Grinding dust and coolant must stay out of a gripper's drive chamber, which opens in the middle of its top face. Design the lid; 1,000 are needed yearly. Datum: centre of the top face; mm.
- Opening: 20 mm round, with three slots 9.6 wide running outward at 60, 180 and 300°.
- Jaws in these slots: a raised pad starts at radius 15.5 when shut. Ahead of it a lower nose, 0.3 below the face, ends at radius 8.9 shut and 14.9 open. The slots must stay closed throughout.
- Fingers sweep across 1.6 above the face; nothing may reach them.
- The drive rises to 0.2 below the face.
- Fixing points: M3 threads at radius 14.6, at 0, 120 and 240°, for 90° countersunk screws with 5.6 heads. The housing is relieved to 5.1 there. The face extends to radius 22 in these directions.
- Clean air inside, up to 0.5 bar.

With 1.6 mm under the fingers and the drive rising to just below the face, a flat plate on top is the only room there is. I cut it by laser from 1 mm stainless 304, which coolant does not rust, then countersink and tumble it.

The outline is a triangle with cut corners. Its long sides lie 15.1 mm from the centre, facing the jaws. That leaves 0.4 mm to the shut pads and still covers the open noses by 0.2 mm. The short sides, 18.5 mm out, take in the screws and stay on the housing's face. Corners are R3.

A countersunk M3 head is deeper than the sheet. The holes are therefore 4.9 mm through, opened to 6.3 mm, and the heads reach on into the housing's relief and end flush with the cover.

Air at 0.5 bar lifts the plate with at most 0.05 × 950 mm² = 48 N, light work for three screws.

CAD program (CadQuery, mm):

```python
"""Cover."""

from math import cos, radians, sin
import cadquery as cq

SCALLOP_ANGLES = (0, 120, 240)
PAD_X = 15.5
COVER_T = 1
COVER_LONG_R = PAD_X - 0.4
COVER_SHORT_R = 18.5
COVER_CORNER = 3
COVER_SCREW_R = 14.6
COVER_SINK_D = 6.3
COVER_HOLE_D = 4.9


def polar(radius, angle):
    return radius * cos(radians(angle)), radius * sin(radians(angle))


COVER_HOLES = [polar(COVER_SCREW_R, a) for a in SCALLOP_ANGLES]


def triangle(flat_r):
    # a triangle's corners lie twice as far out as its flats
    return cq.Workplane("XY").polygon(3, 4 * flat_r).extrude(COVER_T)


cover = (
    triangle(COVER_LONG_R)
    .intersect(triangle(COVER_SHORT_R).rotate((0, 0, 0), (0, 0, 1), 60))
    .edges("|Z")
    .fillet(COVER_CORNER)
    .faces(">Z")
    .workplane(origin=(0, 0, COVER_T))
    .pushPoints(COVER_HOLES)
    .cskHole(COVER_HOLE_D, COVER_SINK_D, 90)
)

result = cover
```
